The elbow housing of our robot arm is open on one side for a motor, and needs a removable cover that completes its rounded rear.

Coordinates lie in the flat seat, from the elbow axis: u toward the round end, v across. At u = −114 the housing has a straight step, 28 high. There its outline lies at v = 81 and −79. From there it runs to a round end of about 63 radius, centred near (−18, −11).

Lugs for fixing stand at (−106, 70), (−106, −68.5), (15, −53) and (−10, 44.5). The motor's end is 54 across, at (−58, −21), and stands 20 above the seat.

The arm works indoors to IP40, so no gap may pass a 1 mm wire. Nothing loads the cover beyond handling. Yearly need: 800.

A rounded, unloaded shell at 800 a year suits moulded ABS, with walls of 2.5.

It is 28 high at the step, level with the housing, and its flat side falls by 1.5° toward the round end. Over the motor that still leaves about 3 mm. The outer rim is rounded by 32, more than the cover's height, so its whole side is one curve that runs on from the housing.

The straight wall has only 1° of draft. It starts 0.3 mm from the step and is about 0.8 away at the top; 2° would open it past the 1 mm limit.

Four M4 screws go into the lugs. The two beside the step lie close under steep side walls, so their wells open sideways through the wall. The other two have closed wells. Inside corners along the straight wall are rounded by 1.5.

The model, in build123d:

```python
"""Elbow cover."""

import math
from collections import namedtuple
from functools import cache
from build123d import *

CLEAR = {2: 2.4, 2.5: 2.9, 3: 3.4, 4: 4.5, 5: 5.5, 6: 6.6, 8: 9}
CAP_HEAD = {2: (3.8, 1.5), 2.5: (4.5, 2), 3: (5.5, 2.5), 4: (7, 3), 5: (8.5, 4), 6: (10, 5), 8: (13, 6)}  # head, key
DRAFT = math.tan(math.radians(1.5))
COVER_WALL = 2.5
COVER_FILLET = 1.5


def polar(r, angle, centre=(0, 0)):
    return centre[0] + r * math.cos(math.radians(angle)), centre[1] + r * math.sin(math.radians(angle))


def side(y, x=0, z=0, turn=0):
    """A plane across the arm at y that faces -y; its own x and y are the link's x and z."""
    return Plane((x, y, z), x_dir=(polar(1, turn)[0], 0, polar(1, turn)[1]), z_dir=(0, -1, 0))


def level(z, turn=0):
    return Plane((0, 0, z), x_dir=(*polar(1, turn), 0), z_dir=(0, 0, 1))


TILT, RIDGE = 30, 118  # the round rear runs 30 degrees below the forearm's line, from a ridge 118 ahead of J3
ELBOW_NEAR, ELBOW_FAR = -50, 88
DOME_ROWS, DOME_EDGES = [(ELBOW_NEAR - 0.5, (0, 0), 62, 77, -66), (22, (-11, -7), 65, 83, -79), (ELBOW_FAR + 2, (-24, -14), 60, 78, -75)], (15, 32)
CAP_Y, CAP_EDGE, CAP_SCREWS = 60, 4.5 - RIDGE, [(-106, 70), (-106, -68.5), (15, -53), (-10, 44.5)]  # the cover of the J3 motor on the far side
CAP_FRONT, CAP_DRAFT = CAP_EDGE - 0.2, math.tan(math.radians(1))  # its straight wall stays close to the housing's step, for IP40


def outline(points, radii=0):
    """A polygon with rounded corners."""
    radii = radii if isinstance(radii, (list, tuple)) else [radii] * len(points)
    with BuildSketch() as sketch:
        with BuildLine():
            Polyline(*points, close=True)
        make_face()
        for point, r in zip(points, radii):
            if r:
                fillet(sketch.vertices().sort_by_distance((*point, 0))[0], r)
    return sketch.face()


def rounded(x0, x1, y0, y1, r):
    return outline([(x0, y0), (x1, y0), (x1, y1), (x0, y1)], r)


def disc(r, centre=(0, 0)):
    return Face(Wire.make_circle(r, Plane((*centre, 0))))


def hull(a, ra, b, rb):
    """Two circles and their tangents."""
    way = math.degrees(math.atan2(b[1] - a[1], b[0] - a[0]))
    turn = math.degrees(math.acos((ra - rb) / math.dist(a, b)))
    with BuildSketch() as sketch:
        with BuildLine():
            ThreePointArc(polar(ra, way + turn, a), polar(ra, way + 180, a), polar(ra, way - turn, a))
            Line(polar(ra, way - turn, a), polar(rb, way - turn, b))
            ThreePointArc(polar(rb, way - turn, b), polar(rb, way, b), polar(rb, way + turn, b))
            Line(polar(rb, way + turn, b), polar(ra, way + turn, a))
        make_face()
    return sketch.face()


def lofted(sections, ruled=True):
    """A solid through (plane, outline) pairs."""
    return Solid.make_loft([(plane * face).outer_wire() for plane, face in sections], ruled)


def cone(plane, centre, r0, z0, r1, z1):
    return lofted([(plane.offset(z0), disc(r0, centre)), (plane.offset(z1), disc(r1, centre))])


def turned(points, radii=0, plane=Plane.XY):
    """A profile of (r, z) points, revolved about the plane's z."""
    return plane * Solid.revolve(Plane.XZ * outline(points, radii), 360, Axis.Z)


def one(builder):
    """The single solid that a builder has made."""
    (solid,) = builder.part.solids()
    return solid


def cover_bosses(seat, screws, thread, floor, height):
    """Posts in a cover, and the wells and holes in them that sink its screws."""
    well = CAP_HEAD[thread][0] / 2 + 0.5
    posts = [cone(seat, at, well + 1.6, 0, well + 1.6 + height * DRAFT, height) for at in screws]
    wells = [turned([(0, 0), (CLEAR[thread] / 2, 0), (CLEAR[thread] / 2 + 0.1, floor), (well, floor), (well + height * DRAFT, height + 5), (0, height + 5)], plane=seat.shift_origin(seat.from_local_coords(at))) for at in screws]
    return posts, wells


def open_bosses(seat, screws, ways, thread, floor, height):
    """The same for screws close to a steep wall: each well opens through the wall, in its direction of ways."""
    well, slant = CAP_HEAD[thread][0] / 2 + 0.5, height * DRAFT
    scallop = lambda at, way, r, z0, z1: lofted([(seat.offset(z), hull(at, r + more, polar(3 * well, way, at), r + more + 1)) for z, more in ((z0, 0), (z1, slant))])
    posts = [scallop(at, way, well + 1.6, 0, height) for at, way in zip(screws, ways)]
    wells = [scallop(at, way, well, floor, height + 5).fuse(cone(seat, at, CLEAR[thread] / 2, 0, CLEAR[thread] / 2 + 0.1, floor)) for at, way in zip(screws, ways)]
    return posts, wells


Shell = namedtuple("Shell", "seat outside room wells")  # a moulded cover: its parting, its body, the core's part and the pins from outside
COVER_FLOOR = 2.5
REAR = Plane((0, 0, 0), x_dir=(0, 1, 0), z_dir=(math.cos(math.radians(TILT)), 0, -math.sin(math.radians(TILT))))  # its z runs from the ridge to the round end
CAP_SEAT = side(CAP_Y, turn=-TILT)


def dome_outline(centre, r, top, bottom, less):
    """A round end with its two tangents, which pass the ridge at top and bottom."""
    ends = []
    for q, way in ((top, 1), (bottom, -1)):
        at = (-RIDGE, q - way * less)
        turn = math.atan2(at[1] - centre[1], at[0] - centre[0]) - way * math.acos((r - less) / math.dist(at, centre))
        touch = Vector(polar(r - less, math.degrees(turn), centre))
        ends.append((touch, Vector(at) + (Vector(at) - touch) * (20 / (touch.X + RIDGE))))
    with BuildSketch() as sketch:
        with BuildLine():
            ThreePointArc(ends[0][0], (centre[0] + r - less, centre[1]), ends[1][0])
            Polyline(*ends[1], *ends[0][::-1])
        make_face()
    return sketch.face()


@cache
def dome(less):
    """The round rear of the elbow, from the ridge back."""
    far = Plane(REAR.from_local_coords((ELBOW_FAR - less, 0, -RIDGE)), x_dir=REAR.y_dir, z_dir=REAR.z_dir * DRAFT + Vector(0, 1, 0))
    with BuildPart() as body:
        add(lofted([(side(y + less * (y < 0), turn=-TILT), dome_outline(*row, less)) for y, *row in DOME_ROWS], False))
        split(bisect_by=far, keep=Keep.BOTTOM)
        for end, r in zip((0, -1), DOME_EDGES):
            fillet(body.faces().sort_by(Axis.Y)[end].edges().sort_by(Axis(REAR.origin, REAR.z_dir))[1:], r - less)
        split(bisect_by=REAR.offset(-RIDGE), keep=Keep.TOP)
    return one(body)


CAP_BASE = Plane(CAP_SEAT.origin, CAP_SEAT.x_dir, -CAP_SEAT.z_dir)


@cache
def cap_shell():
    """The far side of the round rear, over the motor of J3, the elbow axis. It stands with its seat on z = 0 and its top toward +z; x is the brief's u, and y is -v."""
    height = ELBOW_FAR - CAP_Y
    screws = [(x, -y) for x, y in CAP_SCREWS]
    posts, wells = (a + b for a, b in zip(open_bosses(Plane.XY, screws[:2], (-90, 90), 4, COVER_FLOOR, height), cover_bosses(Plane.XY, screws[2:], 4, COVER_FLOOR, height)))
    body = lambda less: CAP_BASE.to_local_coords(dome(less)) & lofted([(level(z), rounded(CAP_FRONT + less + z * CAP_DRAFT, 70, -95, 95, 0)) for z in (0, height + 5)])
    with BuildPart() as room:
        add(body(COVER_WALL))
        fillet([e for e in room.faces().sort_by(Axis.X)[0].edges() if e.center().Z > 1], COVER_FILLET)
    return Shell(Plane.XY, body(0), one(room).cut(*posts), wells)


shell = cap_shell()

with BuildPart() as part:
    add(shell.outside)
    add([shell.room, *shell.wells], mode=Mode.SUBTRACT)

result = one(part)
```
